A rolling patient support stands on two long steel runners, each with a swivel castor near either end. Under each runner, three horizontal sleeves take the screws that dock it to a treadmill. A screen is wanted along the runner's outer edge, to hide the sleeves and keep shoes out.

Datum: the rear castor's axis (along) and the runner's flat underside (height), 100 mm above the floor.
- Front castor axis at 1,130 mm; each castor, with its brake pedal, sweeps a radius of 84 mm
- Sleeves: 14 mm in diameter, square to the screen, axes at 490, 835 and 985 mm, 7 mm below the underside; their outer ends, 56 mm outboard of the castors' axes, should finish flush with the screen
- At least 50 mm must stay open above the floor for cables and mops
- Only kicks load it; the sleeves carry the docking force

200 a year, in rooms that are wiped daily.

The castors set the length. The screen's inner face is 54 mm outboard of their axes, and there a sweep reaches sqrt(84² - 54²) = 64 mm along the runner. Between the sweeps there are 1,130 - 2 x 64 = 1,002 mm. I make the screen 970 mm long and centre it, with 16 mm free at each end.

It hangs 36 mm down. That covers the sleeves, which reach 14 mm below the runner, and leaves 64 mm above the floor.

A flat strip of 2 mm mild steel is stiff enough, because its upper edge lies along the runner and can be welded there. Three notches, 14.2 mm wide and open at the top, let it slip up over the sleeves after those are in place. Their round ends fit the sleeves, whose ends come level with the outer face.

Laser cutting gives outline and notches in one pass, and no bend is needed. The strip is powder coated with the runner.

CAD program (CadQuery, mm):

```python
"""Runner skirt. Hangs under the runner's outer edge, between the castors' sweeps; its upper rear corner is the origin, 80 ahead of the rear castor's axis.

RUNNER_SKIRT_Y0 and DOCK_YS count from a point 450 behind that axis.
"""

import cadquery as cq

SLIP = 0.2  # play of a sleeve in its notch
SHEET = 2
CRUSH = (14, 2.5)
RUNNER_SKIRT, RUNNER_SKIRT_Y0 = (970, 36), 530
DOCK_YS = (940, 1285, 1435)

skirt = (
    cq.Workplane("YZ")
    .moveTo(RUNNER_SKIRT[0] / 2, -RUNNER_SKIRT[1] / 2)
    .rect(*RUNNER_SKIRT)
    .extrude(SHEET / 2, both=True)
)

# the dock sleeves pass, and take the screws' heads
notches = (
    cq.Workplane("YZ")
    .pushPoints([(y - RUNNER_SKIRT_Y0, 0) for y in DOCK_YS])
    .slot2D(2 * CRUSH[0] + SLIP, CRUSH[0] + SLIP, 90)
    .extrude(SHEET, both=True)
)

result = skirt.cut(notches)
```
